Rain runs into the seam between the tug's battery lid and its nose deck, and there are live electrics below. We need a part that catches this water across the whole nose and sends it out at the two sides.

Measure forward from the bulkhead's front face, and up from the floor. The bulkhead is a vertical steel plate that ends at 674 mm. The deck's underside is at 671 mm. Its foam seal is 6 mm thick, should be squeezed to 4 mm, and runs across from 6 to 14 mm ahead of the bulkhead. The nose cover's inner faces stand ±270 mm from the centre at 14 mm ahead, and ±275 mm at 6 mm ahead, where the cover ends. Side-panel returns, 2 mm thick, cover the bulkhead outside ±250 mm. The open seam between cover and returns is the way out for the water. Sixty a year.

The bulkhead and the foam already make two walls of a channel, so the part only has to be its floor. It is a flat strip of S235, laser-cut and seal-welded along the bulkhead. A folded gutter would add a bend and gain nothing.

The strip reaches 14 mm forward, to the front edge of the foam. The foam covers the front 8 mm and leaves a 6 mm channel behind it. With the strip's top at 667 mm, the foam is squeezed from 6 to 4 mm.

The ends follow the slope of the nose cover, so the channel runs right out to the open seams. Outside ±248 mm the back edge steps forward by 2.5 mm, which clears the panel returns by 0.5 mm. Alone, the strip leaves the channel's floor open there: the 0.5 mm slot, and a hole of 2 by 2.5 mm between the step and each return's edge, let water down inside the nose, up to 27 mm short of the seam. So a bead of polyurethane sealant closes both. It is pressed up into them from below, from 245 to 275 mm at each side, once the side panels are on and before the nose cover is. The panels' front screws lie behind the nose cover, so whoever takes a panel off has the cover off too, and must then cut out the old bead and lay a new one; the deck stays on. The strip is 8 mm thick; the water and the foam's light pressure would allow less.

CAD program (OpenSCAD, mm):

```openscad
// Gutter strip. With the deck's seal and the bulkhead it makes a channel, which drains at the two seams beside the nose.
//
// y = 0 is the bulkhead's front face, and forward is -y. z = 0 is the strip's underside, 659 mm above the floor.

$fn = 96;

BODY_W = 560;
NOSE_L = 245;
NOSE_W = 245;
FACET_ANGLE = 57;
SHEET = 2;
PANEL_RETURN = 30;
GUTTER_W = 14;  // under the seam behind the deck
GUTTER_T = 8;

function nose_half_width(y, inset = 0) =
    NOSE_W / 2 + (NOSE_L + y) * cos(FACET_ANGLE) / sin(FACET_ANGLE) - inset / sin(FACET_ANGLE);

// An outline that is symmetric about x = 0, from its half at +x.
function mirrored(half) =
    concat(half, [for (i = [len(half) - 1 : -1 : 0]) [-half[i].x, half[i].y]]);

// Between the facets, and notched round the side panels' returns; sealant from below closes the gap there.
module nose_outline(front_inset) {
    notch = BODY_W / 2 - PANEL_RETURN - 2;
    back = -SHEET - 0.5;
    front = -NOSE_L + front_inset;
    polygon(mirrored([
        [nose_half_width(front, SHEET), front],
        [nose_half_width(back, SHEET), back],
        [notch, back],
        [notch, 0]
    ]));
}

linear_extrude(height = GUTTER_T)
    nose_outline(NOSE_L - GUTTER_W);
```
